The shoulder hub of a robot's link arm has an opening 242 mm across, through which the reducer's screws are tightened. Design its cover. Round the opening the iron casting has a flat seat, 278 mm across. It is sunk 3 mm below the outer face on the side away from the elbow; toward the elbow the casting rises to about 35 mm above the seat. A bundle of cables 32 mm across enters on the hub's axis and twists by 135 degrees as the arm swings; it passes a rubber grommet made for a 50 mm hole in a 3 mm wall, and 40 mm clear inside. Nothing loads the cover but a hand leaning on it. It must keep dirt out and come off for service. The robot works indoors among swarf, and 60 are built a year.

Nothing here calls for more than a disc. It is laser cut from 3 mm 6061, 276 mm across, tumbled and painted.

Three millimetres suit the grommet's groove and bring the cover flush with the casting on the side away from the elbow; toward the elbow it lies deeper. So its rim stands out nowhere for cables to catch on. The diameter leaves 1 mm all round in the sunk seat.

The 50 mm hole is in the centre, where the cables only twist as the arm swings and are not dragged sideways. But the grommet alone leaves a gap of 4 mm all round the bundle, and swarf would get in there. So a slit sleeve of soft foam rubber, 32 mm inside, 42 mm outside and 40 mm long, goes round the bundle where it passes the grommet. Its 5 mm wall is squeezed by 1 mm, which closes the gap and still lets the cables twist. A cable tie just outside the grommet holds the sleeve and presses it into the grooves between the cables. It rubs in the grommet and wears, so it is changed at service, with no cable unplugged.

Six M5 screws sit on a 259 mm circle, which is the middle of the 17 mm band that rests on the seat. That is enough to hold a thin disc down against dirt, and they come out from the front with one key.

CAD program (OpenSCAD, mm):

```openscad
// Hub cover.

$fn = 96;

eps = 0.01;

HUB_COVER = 276;
COVER_T = 3;
COVER_LAP = 17;
GROMMET_HOLE = 50;  // the grommet is 40 clear; a foam sleeve round the cables, 32 across, fills it
CLEAR = 5.5;  // M5
HUB_COVER_HOLES = 6;

module bore(d) {
    translate([0, 0, -eps])
        cylinder(d = d, h = COVER_T + 2 * eps);
}

difference() {
    cylinder(d = HUB_COVER, h = COVER_T, $fn = 360);
    bore(GROMMET_HOLE);
    for (k = [0 : HUB_COVER_HOLES - 1])
        rotate([0, 0, 360 * (k + 0.5) / HUB_COVER_HOLES])
            translate([(HUB_COVER - COVER_LAP) / 2, 0, 0])
                bore(CLEAR);
}
```
